From each hip of an exoskeleton an arm must run round the wearer to the spine, inside a plastic shell, and carry 70.9 Nm that reverses at every step. Measured from the hip axis rearward and from the body's middle plane outward, the hip bracket offers four bosses with M6 threads at ±12 mm along and ±23 mm in height, their faces at 139.5 mm; the shell's inside runs level with them to about 29 mm, turns in by 23°, and crosses the back at 115 to 123 mm. There, 115.5 mm behind the axis, a bar is clamped on the arm's outer face by two M5 screws, 16 mm from the middle plane and ±18 mm in height. The wearer leans on the inside through a thin pad. Both sides together need two a year.

Along the side, the hip's torque bends the arm on edge, where height helps. Across the back it twists the arm, where thickness helps. So the section changes from 66 × 6 mm at the bracket to 46 × 11 mm at the spine. There the shear is 70,900 / (0.28 × 46 × 11²) = 45 MPa.

A bent strip couldn't grow thicker, so the arm is milled from 7075 plate. The outer face follows the shell round the side and is flat at the back, for the bar. I estimate 103 MPa at the worst place, against an endurance of 159, still to be tested.

Four M6 screws are countersunk from the inside, so nothing presses on the wearer, and two M5 threads take the bar's clamp. There is no hole between them. The arm ends 1 mm short of the middle plane. It is the same above and below its centre line, so one shape, turned over, serves both hips.

The model, in CadQuery:

```python
"""Pelvis arm. X runs rearward from the hip axis, Z outward from the middle plane, and Y up from the arm's centre line, 171 mm above that axis.
Thickens toward the back, and has no hole between bracket and clamp. With the two arms set furthest apart on the bar, the hips' opposed 71 Nm twist the pelvis by 3.5 degrees,
with 103 MPa here and 78 in the bar (137 and 104 at peak); the alloy endures 159"""

import math
import cadquery as cq

HALF_WIDTH = 294
CLEAR = {3: 3.4, 4: 4.5, 5: 5.5, 6: 6.6}
SINK = 2.24  # head of an ISO 10642 screw, in diameters
BRACKET_Z = (97, 151)
BRACKET_SCREWS = [(x, y) for x in (-12, 12) for y in (-23, 23)]
WALL = 3.5
WAIST_Z = HALF_WIDTH - BRACKET_Z[1]
WAIST = [(-100, -7), (-70, 102, 70), (-29, WAIST_Z, 20), (29, WAIST_Z, 20), (112, 108, 80), (128, -7)]  # X, Z, radius
ARM_FRONT, ARM_BACK_X, ARM_END_Z = -21, 115.5, 1
ARM_T, ARM_BACK_T, ARM_H, ARM_BACK_H, ARM_TAPER_X = 6, 11, 66, 46, 20
ARM_OUTER_RADII, ARM_INNER_RADII = (17, 77), (20, 66)
CAP_LENGTH = 30
CAP_SCREW_Y = (-18, 18)


def arm_block(inset, back_x, radii):
    """All that lies on the wearer's side of a line along the shell from the bracket's rear edge, then straight across the back."""
    (x0, z0, _), (x1, z1, _) = WAIST[3:5]
    slope = (z0 - z1) / (x1 - x0)
    drop = inset * math.hypot(1, slope)
    corners = [
        (x0 + (inset - drop) / slope, z0 - inset),
        (back_x, z0 - drop - slope * (back_x - x0)),
    ]
    block = (
        cq.Workplane("XZ")
        .polyline([(ARM_FRONT, ARM_END_Z), (ARM_FRONT, z0 - inset), *corners, (back_x, ARM_END_Z)])
        .close()
        .extrude(ARM_H, both=True)
    )
    for (x, z), radius in zip(corners, radii):
        block = block.edges("|Y").edges(cq.selectors.NearestToPointSelector((x, 0, z))).fillet(radius)
    return block


BRACKET_SEAT = cq.Plane(origin=(0, 0, WAIST_Z - WALL - ARM_T), xDir=(-1, 0, 0), normal=(0, 0, -1))
CAP_SEAT = cq.Plane(origin=(ARM_BACK_X, 0, ARM_END_Z + CAP_LENGTH / 2), xDir=(0, 0, -1), normal=(1, 0, 0))

edge = [(ARM_FRONT, ARM_H / 2), (ARM_TAPER_X, ARM_H / 2), (ARM_BACK_X, ARM_BACK_H / 2)]
side = cq.Workplane("XY").polyline(edge + [(x, -y) for x, y in edge[::-1]]).close().extrude(WAIST_Z)

part = (
    arm_block(WALL, ARM_BACK_X, ARM_OUTER_RADII)
    .cut(arm_block(WALL + ARM_T, ARM_BACK_X - ARM_BACK_T, ARM_INNER_RADII))
    .intersect(side)
)
part = part.copyWorkplane(cq.Workplane(BRACKET_SEAT)).pushPoints(BRACKET_SCREWS).cskHole(CLEAR[6], SINK * 6, 90, ARM_T)
part = part.copyWorkplane(cq.Workplane(CAP_SEAT)).pushPoints([(0, y) for y in CAP_SCREW_Y]).hole(5, ARM_BACK_T)

result = part
```
